One carrier for the electronics in a robot's torso, 200 a year. Datum: midway between the two lower fixing threads; x across, y up the torso, in mm.

Two rails offer M4 threads at x ±110, y 0 and 400. On the rear face go:
- a computer, 1.2 kg: four M4 from the front on a 100 square about (0, 83)
- a circuit board on M3 posts, 130 × 80 about (60, 326)
- four modules, each on two M3 screws 80 apart: side by side about (−95, 331) and (−95, 241), one above the other about (122, 123) and (−122, 66)

Three leads cross to the front at x 22, 46 and 110, between y 200 and 280. A driver 14 mm thick must reach screws at x ±150, y 0 and 400 with the carrier in place. It must leave through an opening 330 wide and 480 tall, centred at y 201. Indoors, up to 45 °C; total load under 2 kg.

Everything sits on one face and weighs under 2 kg, so a flat sheet is enough. I laser cut it from 2 mm 5052 aluminium, which also spreads heat. At 310 × 440 mm it passes the opening with 10 mm to spare at each side, 21 mm at the top and 19 mm at the bottom.

The driver's path falls on the corners, so each corner is notched by 19 × 34 mm. That leaves 14 mm from a screw's axis to the metal.

Two millimetres is too thin for good M3 threads. Twelve 4.2 mm holes therefore take clinch nuts, so board and modules are screwed on from behind alone. The rails and the computer bring their own threads and need only eight 4.5 mm holes. One window of 130 × 44 mm, with 12 mm corners, passes all three screen leads with their plugs. Rubber edge trim round it keeps the leads off the cut metal and leaves 127 × 41 mm.

The model, in build123d:

```python
"""Equipment tray. x to the robot's left, y up, z to the front; its rear face on z = 0, the brief's datum at y = 149."""

from build123d import *

SCREEN_H = 698
BOARD_HOLES = (130, 80)
VESA = (300, 400)
TRAY_BOLT_X = 110
DRIVER_D = 14
TRAY_WINDOW = (60, 392)
TRAY_WINDOW_SIZE = (130, 44, 12)
TRAY, TRAY_PC_S, TRAY_AMP, TRAY_BOARD, TRAY_CONVERTER = (310, 440, 2), 232, (-95, 390), (60, 475), (-95, 480)
TRAY_STABILISER = (122, 272)
TRAY_FUSES = (-122, 215)


def grid(width, height, x=0, y=0):
    return [(x + i * width / 2, y + j * height / 2) for i in (-1, 1) for j in (-1, 1)]


def drill(places, d, depth, mode=Mode.SUBTRACT):
    """Round holes down the -z of each place."""
    add([place * Solid.make_cylinder(d / 2, depth, Plane.XY.offset(-depth)) for place in places], mode=mode)


CLEAR = {3: 3.4, 4: 4.5, 5: 5.5, 6: 6.6, 8: 9}
CLINCH = {3: (4.2, 6.3, 1.5), 4: (5.4, 7.9, 2), 5: (6.4, 8.7, 2), 6: (8.7, 11, 4)}  # self-clinching nuts: hole, body, height
SIDES = (-1, 1)  # the robot's right, then its left


def spots(points, z=0.0):
    return [Pos(x, y, z) for x, y in points]


RAIL_S = [SCREEN_H / 2 + k * VESA[1] / 2 for k in SIDES]
TRAY_S = SCREEN_H / 2
TRAY_HOLES = {4: [(side * TRAY_BOLT_X, s) for side in SIDES for s in RAIL_S], "pc": grid(100, 100, 0, TRAY_PC_S)}  # VESA 100
MODULE_HOLES = 80
MODULE_SCREWS = [(x + k * MODULE_HOLES / 2, s) for x, s in (TRAY_CONVERTER, TRAY_AMP)
                 for k in SIDES] + [(x, s + k * MODULE_HOLES / 2) for x, s in (TRAY_STABILISER, TRAY_FUSES) for k in SIDES]
TRAY_NUTS = MODULE_SCREWS + grid(*BOARD_HOLES, *TRAY_BOARD)

with BuildPart() as tray:
    with BuildSketch():
        with Locations((0, TRAY_S)):
            RectangleRounded(*TRAY[:2], 8)
            with GridLocations(*TRAY[:2], 2, 2):  # the corners leave the way to the monitor's screws free
                RectangleRounded(TRAY[0] - VESA[0] + 2 * DRIVER_D, TRAY[1] - VESA[1] + 2 * DRIVER_D, 6, mode=Mode.SUBTRACT)
        with Locations(TRAY_WINDOW):  # cables to the screen pass here
            RectangleRounded(*TRAY_WINDOW_SIZE, mode=Mode.SUBTRACT)
    extrude(amount=TRAY[2])
    drill(spots(TRAY_HOLES[4] + TRAY_HOLES["pc"], TRAY[2]), CLEAR[4], TRAY[2])
    drill(spots(TRAY_NUTS, TRAY[2]), CLINCH[3][0], TRAY[2])

result = tray.part
```
